- Ties a robot's upper arm to the output of its elbow drive, on the side toward the body.
- Datum: elbow centre; x forward, y away from the body, z up.
- Upper arm: a flat at y = −23, from z = 33.5 to 64; M4 threads at x = ±5, z = 49.2; 5 mm pin holes at x = 0, z = 38.5 and 59.
- Drive: output ring 43.5 mm across, face at y = −35; six M3 threads on a 37 mm circle, the first at the top; two 3 mm pins on a 34 mm circle, 80° and 280° from it.
- The forearm's housing turns beside the cheek and reaches y = −31.
- Two 2.8 mm cables, one in and one out, pass through the drive's middle.
- A 2.5 mm pin on a 52 mm circle sets the joint's zero, in steps of 30°.
- Peak torque 70 N m. 200 a year.

Arm flat and drive face lie 12 mm apart, so the cheek is cranked: a 5 mm tongue on the flat, then a 7.5 mm disc, 60 mm across, on the drive. The disc's inner face is at y = −34, 3 mm clear of the turning housing. It is milled from 6061 plate, both faces first and then the crank from its edge.

The 70 N m goes into the arm through two pins 20.5 mm apart, or 70/0.0205 = 3.4 kN each. Their holes are blind, so they don't show. Two countersunk M4 screws only hold the tongue down. Just above the crank the tongue is 32 mm wide, where even the full torque gives only 70,000/(5 × 32²/6) = 82 MPa.

The crank itself is loaded harder, as between tongue and disc the torque twists it. With its outer corner at z = 30, the section would be 39 mm wide and only 5.3 mm high: 70,000/(0.305 × 39 × 5.3²) = 210 MPa, where 6061-T6 yields in shear at about 160 MPa. So the corner lies at z = 36. The section is then 7.4 mm high, and the stress 70,000/(0.29 × 38 × 7.4²) = 116 MPa.

A recess 1 mm deep centres the drive's ring, and two blind holes take its pins. The cables have a 28 mm bore, and twelve 2.6 mm holes serve the zero pin.

CAD program (build123d, mm):

```python
"""Elbow inner cheek."""

from dataclasses import dataclass, replace
from math import acos, atan2, copysign, cos, dist, pi, radians, sin, tan
from build123d import *

SLIP = 0.04  # play on a diameter that slides or is bonded
JOURNAL = 0.008
LEAD = 0.4  # lead-in of bores and spigots
X, Y, Z = Vector(1, 0, 0), Vector(0, 1, 0), Vector(0, 0, 1)
CUT, KEEP = Mode.SUBTRACT, Mode.INTERSECT
HERE = Location()


def frame(origin, z, x):
    return Location(Plane(origin, x_dir=x, z_dir=z))


def flip(place):
    """The same place on the robot's right side. A piece that is symmetric about its own XZ plane lies there as its mirror image."""
    p = Plane(place)
    return frame(*(Vector(-v.X, v.Y, v.Z) for v in (p.origin, p.z_dir, p.x_dir)))


def polar(radius, angle):
    return radius * cos(radians(angle)), radius * sin(radians(angle))


def circle_of(d, angles, z=0):
    return [Pos(*polar(d / 2, a), z) for a in angles]


def spokes(d, angles, z=0):
    """Places round a cylinder, with their z pointing outward."""
    return [frame((*polar(d / 2, a), z), (*polar(1, a), 0), Z) for a in angles]


def evenly(count, start=0):
    return [start + 360 * k / count for k in range(count)]


def disc(d, u=0, v=0):
    return Face(Wire.make_circle(d / 2, Plane((u, v, 0))))


def belt(*wheels):
    """The outline drawn anticlockwise round wheels (u, v, r). A wheel of radius 0 is a corner; one of negative radius presses in from outside."""
    normals = []
    for a, b in zip(wheels, wheels[1:] + wheels[:1]):
        normals.append(atan2(b[1] - a[1], b[0] - a[0]) - acos(max(-1, min(1, (1 + 1e-9) * (a[2] - b[2]) / dist(a[:2], b[:2])))))
    edges = []
    for k, wheel in enumerate(wheels):
        on = lambda w, angle: Vector(w[0] + w[2] * cos(angle), w[1] + w[2] * sin(angle))
        come, go = normals[k - 1], normals[k]
        sweep = copysign((copysign(1, wheel[2]) * (go - come) + 1e-9) % (2 * pi), wheel[2])
        if abs(wheel[2] * sweep) > 1e-4:
            edges.append(Edge.make_three_point_arc(on(wheel, come), on(wheel, come + sweep / 2), on(wheel, go)))
        start, end = on(wheel, go), on(wheels[(k + 1) % len(wheels)], go)
        if (end - start).length > 1e-5:
            edges.append(Edge.make_line(start, end))
    return Face(Wire(edges))


def anticlockwise(points):
    return points if sum(a[0] * b[1] - a[1] * b[0] for a, b in zip(points, points[1:] + points[:1])) >= 0 else points[::-1]


def outline(*corners):
    """A polygon through corners (u, v), or (u, v, r) where they are rounded."""
    corners, wheels = anticlockwise(corners), []
    for k, corner in enumerate(corners):
        r, here = (corner[2] if len(corner) > 2 else 0), Vector(*corner[:2])
        back, ahead = ((Vector(*corners[i % len(corners)][:2]) - here).normalized() for i in (k - 1, k + 1))
        centre = here + (back + ahead).normalized() * (r / sin(acos(back.dot(ahead)) / 2)) if r else here
        wheels.append((centre.X, centre.Y, copysign(r, ahead.cross(back).Z)))
    return belt(*wheels)


def prism(axis, start, end, sketch, mode=Mode.ADD, at=HERE):
    """Extrudes a sketch along an axis. Its (u, v) are (y, z) along X, (x, z) along Y and (x, y) along Z."""
    plane = Plane.YZ.offset(start) if axis == X else Plane.XZ.offset(-start) if axis == Y else Plane.XY.offset(start)
    way = (at * Pos(axis)).position - at.position
    extrude(sketch.moved(at * plane.location), abs(end - start), way * copysign(1, end - start), mode=mode)


def section_of(*corners):
    """A half section in the XZ plane from corners (diameter, z), or (diameter, z, chamfer); a negative chamfer is a radius."""
    points = []
    for k, corner in enumerate(corners):
        here, size = Vector(corner[0] / 2, corner[1]), corner[2] if len(corner) > 2 else 0
        if size > 0:
            for other in corners[k - 1], corners[(k + 1) % len(corners)]:
                points.append(tuple(here + (Vector(other[0] / 2, other[1]) - here).normalized() * size)[:2])
        else:
            points.append((here.X, here.Y, -size))
    return outline(*points).moved(Plane.XZ.location)


def turned(*corners, mode=Mode.ADD, at=HERE):
    revolve(section_of(*corners).moved(at), Axis.Z.located(at), mode=mode)


def bore(d, start, end, at=HERE, lead=LEAD):
    """A seat along z, with its lead-in at the start."""
    way = copysign(1, end - start)
    turned((0, start), (d + 2 * lead, start), (d, start + way * lead), (d, end), (0, end), mode=CUT, at=at)


METRIC = {2: (0.4, 2.4, 3.8, 4.4, 1.5), 2.5: (0.45, 2.9, 4.5, 5, 2), 3: (0.5, 3.4, 5.5, 6, 2.5),
          4: (0.7, 4.5, 7, 7.5, 3), 5: (0.8, 5.5, 8.5, 9, 4), 6: (1, 6.6, 10, 11, 5)}
LENGTHS = 3, 4, 5, 6, 8, 10, 12, 14, 16, 18, 20, 25, 30, 35, 40


@dataclass(frozen=True)
class Screws:
    """Like screws. A seat lies under the head (on top of a sunk or set screw) with z toward the driver; the thread begins a grip below it."""
    kind: str
    d: float
    grip: float
    seats: list
    hold: float = 0  # the most thread that there is room for; twice the diameter if left out

    @property
    def length(self):
        return max(n for n in LENGTHS if n <= self.grip + (self.hold or 2 * self.d) + 1e-6)

    @property
    def name(self):
        return f"{self.kind} screw M{self.d:g}x{self.length}"

    def at(self, place):
        return replace(self, seats=[place * seat for seat in self.seats])

    def both(self):
        """With their twins across x = 0."""
        return replace(self, seats=self.seats + [flip(seat) for seat in self.seats])

    def threads(self):
        """As a bought unit lists its tapped holes."""
        ends = [[list((seat * Pos(0, 0, -z)).position) for z in (self.grip, self.length + 1)] for seat in self.seats]
        return [{"male": False, "d": self.d, "pitch": METRIC[self.d][0], "from": a, "to": b} for a, b in ends]


def pierce(seats, *corners):
    tool = Solid.revolve(section_of(*corners), 360, Axis.Z)
    with Locations(*seats):
        add(tool, mode=CUT)


def clear(screws, above=0.0, past=1.0):
    """Clearance holes, with their countersink, or with a counterbore that reaches so far above the seat."""
    _, hole, _, room, _ = METRIC[screws.d]
    low = [(hole, -screws.grip - past), (0, -screws.grip - past)]
    if screws.kind == "Sunk":
        head = 2.24 * screws.d + 0.04
        pierce(screws.seats, (0, 0.6), (head + 1.2, 0.6), (hole, (hole - head) / 2), *low)
    elif above:
        pierce(screws.seats, (0, above), (room, above), (room, 0), (hole, 0), *low)
    else:
        pierce(screws.seats, (0, 0), (hole, 0), *low)


def drilled(seats, d, depth, point=140):
    """Plain blind holes, with their drill's point."""
    pierce(seats, (0, 1), (d, 1), (d, -depth), (0, -depth - d / 2 / tan(radians(point / 2))))


BEARINGS = {"688": (8, 16, 5), "6801": (12, 21, 5), "6802": (15, 24, 5), "6803": (17, 26, 5), "6808": (40, 52, 7), "32904": (20, 37, 12), "GE12": (12, 22, 10)}


def bearing_journal(number):
    return BEARINGS[number][0] + JOURNAL


PILOT = 1  # so deep the output enters the link
RING_FACE = -6
LIP = 1.5  # length of the centring lips and pilots
ROTOR_SEAT, WEB = 11, 3.5  # the seat holds both rotor bearings; under a long cup it stands on a web and reaches into the wave generator
BOARD = 1.6
CAP_SPIGOT = 4.5
CAP_PLATE = 1.5
BOARD_ROOM = 2.9
BOSS, BOSS_SUNK, BOSS_WEB = 3, 2, 5.5  # thickness of the flexspline's boss, its depth in the output ring, and what is left of that ring before it
HUB, HUB_SCREW_Z = 9, 4.5  # height of an output hub, and of its radial screws
BETWEEN = evenly(6, 30)
STACK_PIN, STACK_PIN_LENGTH = 3, 8  # two spring pins take the gear's reaction
FACE_PINS = circle_of(34, (80, 280))  # two more clock the output of an arm or ankle drive, and take the torque that its screws' friction doesn't
PHASES = (150, 180, 210)
THERMISTOR = (165, 195)
THERMISTOR_PIN = 1


@dataclass(frozen=True)
class Board:
    name: str
    d: float
    bore: float
    screws: tuple  # their circle and angles
    plugs: tuple  # where each lies; it runs along x
    contacts: int  # a plug's power contacts for each pole, of 40 A each
    pins: tuple  # circle of the stator's terminal pins, and the size of a phase's
    cans: tuple  # where each bus capacitor stands
    pad: tuple  # the gap pad over the bridge: the circle that it lies in, and the x at which it ends
    magnets: tuple  # outside of the output's encoder magnet and of the rotor's

    plug_length = property(lambda s: 12 + 8 * s.contacts)
    terminals = property(lambda s: [(polar(s.pins[0] / 2, a), s.pins[1] if a in PHASES else THERMISTOR_PIN) for a in PHASES + THERMISTOR])

    def screws_at(self, z, hold):
        return Screws("Cap", 2, BOARD, circle_of(*self.screws, z), hold)


SMALL_BOARD = Board("Small driver board", 49, 10, (43, (90, 270)), ((0, 11), (0, -11)), 1, (42, 1), ((12.5, 0),), (36.5, -12.5), (14, 36))


@dataclass(frozen=True)
class Drive:
    name: str
    case: float  # outside of bearing, circular spline and motor housing
    band: tuple  # the gear housing's collar: its outside, and from where to where it reaches
    bearing: float  # depth of the output bearing
    race: float  # outside of its turning ring
    rollers: tuple  # their circle and size, and the bearing's static rating, kN
    output: tuple  # bolt circle and thread of the output, and the thread's length
    boss: tuple  # flexspline boss: diameter, bolt circle, thread
    gear: tuple  # pitch diameter, length, width of the circular spline
    ring: tuple  # bolt circle, thread and number of the bearing's screws
    motor: tuple  # stack, end winding, air gap diameter, rotor bore
    rotor_bearing: str
    tube: float  # cable tube
    board: Board
    mount: float  # thread of the radial screws in the case
    hub: float  # outside of the output hub
    ratio: int
    speed: float  # at the output, rad/s
    torque: tuple  # the motor's rated and peak, N m
    limits: tuple  # the highest mean and peak that the gear is allowed, N m; the board's current limit keeps to them
    reducer: str
    grams: tuple  # bearing; the reducer's fixed ring, output and input; stator; rotor

    long = property(lambda s: s.gear[1] > s.gear[0] / 2)  # a long cup; its gear housing carries the bearing and takes the radial screws
    stator = property(lambda s: s.case - 6)
    shaft = property(lambda s: bearing_journal(s.rotor_bearing))
    seat = property(lambda s: BEARINGS[s.rotor_bearing][1] + 4)  # outside of the rotor bearings' seat
    cup_room = property(lambda s: s.gear[0] + 1.4)
    pilot = property(lambda s: int(s.gear[0] + 3.5))  # of the circular spline, on both sides
    clamp = property(lambda s: 3.5 if s.boss[2] < 4 else 5.5)  # thickness of the flexspline's clamp ring
    spigot = property(lambda s: s.tube + 3)  # of the output ring, which centres the flexspline
    dowel = property(lambda s: (s.boss[2], 6 if s.boss[2] < 3 else 8))
    z_boss = property(lambda s: BOSS_SUNK - s.bearing)
    z_web = property(lambda s: s.z_boss + BOSS_WEB)
    z_gear = property(lambda s: s.z_boss - s.gear[1])
    z_joint = property(lambda s: s.z_gear - LIP * s.long)  # where the circular spline lies on the motor housing
    z_spline = property(lambda s: s.z_joint + s.gear[2])
    z_stop = property(lambda s: -s.band[2])  # where a link's sleeve begins
    z_room = property(lambda s: s.z_gear - (WEB if s.long else ROTOR_SEAT))
    z_seat = property(lambda s: s.z_room + ROTOR_SEAT)
    z_generator = property(lambda s: s.z_seat + 5 if s.long else s.z_boss - BOSS - s.clamp - 0.5)
    z_stack = property(lambda s: s.z_room - 1 - s.motor[1])
    z_coils = property(lambda s: s.z_stack - s.motor[0] - s.motor[1])
    z_board = property(lambda s: s.z_coils - BOARD_ROOM)
    z_cap = property(lambda s: s.z_board - BOARD - CAP_SPIGOT)
    length = property(lambda s: CAP_PLATE - s.z_cap)

    def output_screws(self, grip):
        return Screws("Cap", self.output[1], grip, circle_of(self.output[0], evenly(6), grip), self.output[2])

    def case_screws(self, sleeve, angles=BETWEEN):
        hold = min(1.95 * self.mount, (self.case - self.cup_room) / 2 - 0.4) if self.long else 2.1 * self.mount
        return Screws("Sunk", self.mount, (sleeve - self.case) / 2 - 0.2, spokes(sleeve - 0.4, angles, self.z_stop - 5.5), hold)

    def hub_screws(self, cup, angles=BETWEEN):
        return Screws("Sunk", self.mount, (cup - self.hub) / 2 - 0.2, spokes(cup - 0.4, angles, HUB_SCREW_Z), 1.8 * self.mount)

    @property
    def hub_bolts(self):
        return self.output_screws(HUB - self.output[1] - 0.5)

    @property
    def ring_screws(self):
        """They go into the gear housing of a long cup, and through the whole stack of a short gear."""
        circle, thread, count = self.ring
        grip, hold = (RING_FACE + self.bearing, 2.6 * thread) if self.long else (RING_FACE - self.z_joint, 3.4 * thread)
        return Screws("Cap", thread, grip, circle_of(circle, evenly(count), RING_FACE), hold)

    @property
    def stack_screws(self):
        """They draw a long cup's gear housing, circular spline and motor housing together."""
        grip = 20.5
        return Screws("Cap", 2.5, grip, circle_of(self.case - 5.2, evenly(6, 45), self.z_joint + grip))

    @property
    def boss_screws(self):
        return Screws("Cap", self.boss[2], BOSS_WEB + BOSS, circle_of(self.boss[1], (45, 90, 135, 225, 270, 315), self.z_web), self.clamp)

    @property
    def boss_dowels(self):
        """They carry the output torque from the flexspline."""
        return circle_of(self.boss[1], (0, 180), self.z_boss - BOSS)

    def stack_pins(self, z):
        """Their middles, in the joint at z."""
        return circle_of(self.ring[0], (15, 195), z)

    @property
    def board_screws(self):
        return self.board.screws_at(self.z_board, 3.4)

    @property
    def cap_screws(self):
        return Screws("Set", 3, 0, spokes(self.case - SLIP, (90, 270), self.z_cap + 2.6), 3)


ARM = Drive("Arm drive", 56, (60, 7.5, 21.5), 13.5, 43.5, (40, 3.5, 6), (37, 3, 4.5), (26, 19, 3), (43.2, 26.5, 6.5), (51, 2.5, 6), (8, 4, 35, 26), "6801", 8,
            SMALL_BOARD, 3, 52, 100, 7.6, (0.3, 0.96), (51, 70), "strain wave reducer, high-torque long cup set 17 with a slim ring", (165, (48, 26, 66), 80, 23))


def output_seat(drive, at=HERE):
    """The recess in a link that takes a drive's output ring."""
    bore(drive.race + SLIP, -PILOT, 0, at, 0.3)


def face_pin_holes(at=HERE, forward=True):
    """Blind ones, in the link before the output face or in the ring behind it."""
    drilled([at * seat * Rot(180 * forward, 0, 0) for seat in FACE_PINS], STACK_PIN, STACK_PIN_LENGTH / 2 + 0.5)


ELBOW_FACE = 35
ARM_BORE = 28
CHEEK_T = 7.5
ELBOW_DRIVE = frame((0, -ELBOW_FACE, 0), -Y, Z)
PIN_HOLE = (0, 0), (2.6, 0), (2.6, -CHEEK_T - PILOT - 0.5), (0, -CHEEK_T - PILOT - 0.5)  # for the pin that sets a joint's zero
ELBOW_SCREWS = ARM.output_screws(3.5).at(ELBOW_DRIVE)
ARM_FLAT, ARM_END = 23, 33.5  # the flats for the cheeks, and the tube's end above the elbow
TONGUE = 30
CHEEK_ARM_SCREWS = [Screws("Sunk", 4, 5, [frame((x, way * (ARM_FLAT + 5), 49.2), Y * way, X) for x in (-5, 5)], 7) for way in (-1, 1)]
CHEEK_PIN = 5  # two hidden spring pins, above and below the screws, take the elbow's torque
CHEEK_PINS = [[frame((0, way * (ARM_FLAT + 3.5), ARM_END + z), Y * way, X) for z in (5, TONGUE - 4.5)] for way in (-1, 1)]


def elbow_cheek(way, inside, outside):
    """A cranked cheek from the upper arm's flat to the elbow axis."""
    crank = ((ARM_FLAT, ARM_END + TONGUE), (ARM_FLAT, ARM_END + 1), (inside, ARM_END - 1, 3), (inside, -35), (outside, -35),
             (outside, 36, 12), (ARM_FLAT + 5, 42, 4), (ARM_FLAT + 5, ARM_END + TONGUE))  # the corner at 36 leaves the crank thick enough for the torque's twist
    prism(X, -35, 35, outline(*((way * c[0], *c[1:]) for c in crank)))
    prism(Y, -50, 50, belt((0, 0, 30), (6, ARM_END + TONGUE - 5.5, 5), (-6, ARM_END + TONGUE - 5.5, 5)), KEEP)
    clear(CHEEK_ARM_SCREWS[way > 0], past=0)
    pierce(CHEEK_PINS[way > 0], (0, 0.3), (CHEEK_PIN, 0.3), (CHEEK_PIN, -4), (0, -4))


with BuildPart() as cheek:
    elbow_cheek(-1, ELBOW_FACE - PILOT, ELBOW_FACE - PILOT + CHEEK_T)
    output_seat(ARM, ELBOW_DRIVE)
    prism(Y, -45, -30, disc(ARM_BORE), CUT)
    pierce([ELBOW_DRIVE * p for p in circle_of(52, evenly(12, 15), CHEEK_T)], *PIN_HOLE)
    clear(ELBOW_SCREWS, 4)
    face_pin_holes(ELBOW_DRIVE)

result = cheek.part
```
